Line and neutral each need one of these pins in a C14 mains plug. Distances run from the floor of the plug's recess.

1. Ahead of the floor: a blade 2 x 4 mm, standing 12.5 mm, as the standard asks. It must open a sprung gap of 1.6 mm.
2. The floor is 4 mm of glass-filled nylon, which must hold the pin against 17 N both ways.
3. Behind it is a cell 4.8 mm wide. There the pin takes a 0.5 mm² stranded core, bared for 3 mm. Tools reach the joint from above and below, between 4 and 7.6 mm behind the floor's face.
4. 6 A continuous, up to 70 °C, with repeated plugging.
5. Two per cable, 1,000,000 a year.

A million pins a year suit cold heading from brass C260 wire, then nickel plating against wear. Heading allows no undercut, so the sections simply step: blade, collar, round tail.

The blade is 2 x 4 mm. Its tip narrows over 1.8 mm to 1 mm, which enters the 1.6 mm gap freely.

The collar is 4.6 mm across and 1.5 mm thick. The nylon is moulded round it, with 1 mm ahead and 1.5 mm behind. Ahead, where less of it bears, 17 N acts on 16.6 - 8 = 8.6 mm², or 2 MPa.

The 2.4 mm tail ends 7.5 mm behind the floor's face. Its last 3 mm is hollow and takes the bared core; the crimp flattens it to 2.7 x 1.6 mm, all within reach of the tools.

The part in CadQuery (millimetres):

```python
"""Pin, along y, with its tail toward +y. y = 0 is the mouth of the plug's recess; the recess's floor is at y = 17."""

import cadquery as cq

WIRE_W, WIRE_H, BARE_L = 1.15, 0.4, 3  # bared conductor, as its crimp flattens it and squeezes it by 15%
RECESS_L = 17
BLADE_T = 2
BLADE_W = 4
PIN_L = 12.5
TIP_L = 1.8
TIP_D = 1
PIN_COLLAR_D, PIN_COLLAR_Y, PIN_COLLAR_END = 4.6, 18, 19.5  # moulded into the shroud's floor, which holds it both ways
TAIL_D, TAIL_END = 2.4, 24.5
FLAT_W, FLAT_H = 2.7, 1.6  # the barrel as crimped

tip, barrel, r = RECESS_L - PIN_L, TAIL_END - BARE_L, PIN_COLLAR_D / 2

# blade
blade = (
    cq.Workplane("XY")
    .polyline([(0, tip), (TIP_D / 2, tip), (r, tip + TIP_L), (r, PIN_COLLAR_Y), (0, PIN_COLLAR_Y)])
    .close()
    .revolve(360, (0, 0, 0), (0, 1, 0))
    .intersect(cq.Workplane("XY").box(BLADE_T, 2 * PIN_COLLAR_Y, BLADE_W))
)

# collar and tail
tail = (
    cq.Workplane("XY")
    .polyline([
        (0, PIN_COLLAR_Y),
        (r, PIN_COLLAR_Y),
        (r, PIN_COLLAR_END),
        (TAIL_D / 2, PIN_COLLAR_END),
        (TAIL_D / 2, barrel),
        (0, barrel),
    ])
    .close()
    .revolve(360, (0, 0, 0), (0, 1, 0))
)

# barrel, crimped flat
crimp = (
    cq.Workplane("XZ", origin=(0, TAIL_END, 0))
    .slot2D(FLAT_W, FLAT_H)
    .slot2D(WIRE_W, WIRE_H)
    .extrude(BARE_L)
)

result = blade.union(tail).union(crimp)
```
